One end of a relay's 24 V coil reaches its socket through this terminal. Heights are from the socket face, sideways sizes from the blade's centre.

- Socket: blade 2.6 x 0.5 mm, projecting 6.4 mm, with an eye for a soldered wire.
- Plastic base: slot 2.76 x 0.55 mm, from a seat at 3 mm height down to 1.1 mm. Below that a relief, 3.9 x 1.2 mm, opens to the socket.
- Coil tag: an upright copper face, 2.2 mm to the right, from 5.8 to 8.6 mm height. It reaches 2.25 mm above the blade's middle plane and is spot welded on from outside.
- The magnet slides in underneath first, so nothing may hang more than 2 mm below the blade.
- Load: 5 N each way, one eighth of 40 N on the relay. Current: 22 mA, of which the relay's lamp takes 2 mA.
- Quantity: 2,000,000 a year.

At 22 mA the current asks nothing of the section; the socket fixes it at 2.6 x 0.5 mm. I stamp the terminal from hard copper strip in a progressive die and silver only the plug blade, leaving bare copper for the weld.

The coil tag stands upright at the side, so the terminal needs a face parallel to it. A tab 2.8 mm wide is bent up on a 0.4 mm radius, and its outer face lands 2.2 mm from the blade's centre, flat against the tag. It goes up because the tag's face stands there, and so keeps out of the magnet's way.

Pulling out is borne by a 4 mm head on the base's seat. About 0.37 mm of flat shoulder rests on plastic each side: 5 / (2 x 0.37 x 0.5) = 14 MPa. Plugging in pushes the other way, so two lugs are staked from the edges, 0.45 mm proud, below the slot. Barbs 0.12 mm high centre the blade in it.

The solder eye is 2.2 x 1.1 mm and leaves 0.75 mm of copper on each side.

The model, in FreeCAD:

```python
"""Right coil terminal.

The socket face is y = 0 and the blade points to +y, so a height from that face is -y here.
z = 0 is the blade's middle plane, and the tab is bent up toward +z.
"""

import math

import FreeCAD as App
import Part
from FreeCAD import Vector

LENGTH = 35
FLOOR_Y = 32
PIN_W, PIN_T, PIN_L, COLUMN = 2.6, 0.5, 6.4, 6.6
EYE_Y, EYE_L, EYE_W = 4.3, 2.2, 1.1  # solder eye
GRIP = 2.6
TOOTH = 0.12
LUG, NICK_L = (0.45, 0.5), 1  # lugs staked from its edges bear the push of plugging in
HEAD_W = 4
TAB_Y, TAB_H, TAB_R = (-8.6, -5.8), 2.5, 0.4  # upright tab of a coil terminal
FLANGE = 7.3
TAG_T = 0.4
PADDLE_X = 1.7


def profile(corners, z):
    """A face at height z from its corners, (x, y) or (x, y, radius)."""
    points = [Vector(c[0], c[1], z) for c in corners]
    arcs, ends = [], []
    for i, corner in enumerate(corners):
        p = points[i]
        if len(corner) == 2:
            arcs.append(None)
            ends.append((p, p))
            continue
        r = corner[2]
        u = (points[i - 1] - p).normalize()
        v = (points[(i + 1) % len(points)] - p).normalize()
        half = u.getAngle(v) / 2
        start, end = p + u * (r / math.tan(half)), p + v * (r / math.tan(half))
        middle = p + (u + v).normalize() * (r / math.sin(half) - r)
        arcs.append(Part.Arc(start, middle, end).toShape())
        ends.append((start, end))
    edges = []
    for i, arc in enumerate(arcs):
        if arc:
            edges.append(arc)
        edges.append(Part.LineSegment(ends[i][1], ends[(i + 1) % len(ends)][0]).toShape())
    return Part.Face(Part.Wire(edges))


def flipped(corners):
    return [(-x, *rest) for x, *rest in reversed(corners)]


def both(half):
    return half + flipped(half)


def grip_end(seat_y):
    """Where a terminal's slot opens into its relief."""
    return min(seat_y + GRIP, LENGTH - 1.1)


def pin_side(seat_y):
    """One edge of a plug blade, from its shoulder over two barbs and the staked lug to its tip."""
    x, y = PIN_W / 2, seat_y - LENGTH
    lug_y, (out, length) = grip_end(seat_y) - LENGTH, LUG
    return [(x, y), (x, y + 0.3), (x + TOOTH, y + 0.35), (x + TOOTH, y + 0.6), (x, y + 1),
            (x + TOOTH, y + 1.05), (x + TOOTH, y + 1.3), (x, y + 1.7),
            # the lug's slope runs straight on into the nick behind it
            (x, lug_y), (x + out, lug_y),
            (x - out * length / NICK_L, lug_y + length + 0.25), (x, lug_y + length + NICK_L),
            (x, PIN_L, 1)]


def coil_terminal_outline(tab_end):
    """Flat of the right coil terminal, with its tab reaching to x = tab_end."""
    x, y, (front, rear) = HEAD_W / 2, FLOOR_Y - LENGTH, TAB_Y
    return ([(tab_end, front), (tab_end, rear), (0.7, rear, 0.25), (0.7, y - 1.5, 0.25), (x, y - 1.5, 0.25), (x, y, 0.25)]
            + both(pin_side(FLOOR_Y)) + [(-x, y, 0.25), (-x, rear, 0.4), (-0.6, rear, 0.6), (-0.6, front, 0.25)])


TAB_X = FLANGE + PADDLE_X - TAG_T / 2 - COLUMN - PIN_T - TAB_R


def solder_eye():
    """Slot through the blade, along y."""
    r, reach, z = EYE_W / 2, (EYE_L - EYE_W) / 2, -PIN_T
    low, high = EYE_Y - reach, EYE_Y + reach
    wire = Part.Wire([
        Part.LineSegment(Vector(r, low, z), Vector(r, high, z)).toShape(),
        Part.Arc(Vector(r, high, z), Vector(0, high + r, z), Vector(-r, high, z)).toShape(),
        Part.LineSegment(Vector(-r, high, z), Vector(-r, low, z)).toShape(),
        Part.Arc(Vector(-r, low, z), Vector(0, low - r, z), Vector(r, low, z)).toShape(),
    ])
    return Part.Face(wire).extrude(Vector(0, 0, 2 * PIN_T))


def terminal(outline):
    strip = profile(outline, -PIN_T / 2).extrude(Vector(0, 0, PIN_T))
    return strip.cut(solder_eye())


knee = PIN_T / 2 + TAB_R


def upright_tab():
    """The tab's bend and upright, drawn from the front and extruded along y."""
    front, rear = TAB_Y
    inner, outer = TAB_R, TAB_R + PIN_T
    top = knee + TAB_H - PIN_T - TAB_R

    def at(x, z):
        return Vector(TAB_X + x, front, z)

    def bend(r):
        c = r * math.sqrt(0.5)
        return Part.Arc(at(0, knee - r), at(c, knee - c), at(r, knee)).toShape()

    wire = Part.Wire([
        bend(outer),
        Part.LineSegment(at(outer, knee), at(outer, top)).toShape(),
        Part.LineSegment(at(outer, top), at(inner, top)).toShape(),
        Part.LineSegment(at(inner, top), at(inner, knee)).toShape(),
        bend(inner),
        Part.LineSegment(at(0, knee - inner), at(0, knee - outer)).toShape(),
    ])
    return Part.Face(wire).extrude(Vector(0, rear - front, 0))


strip = terminal(coil_terminal_outline(TAB_X))
result = strip.fuse(upright_tab()).removeSplitter()
Part.show(result)
```
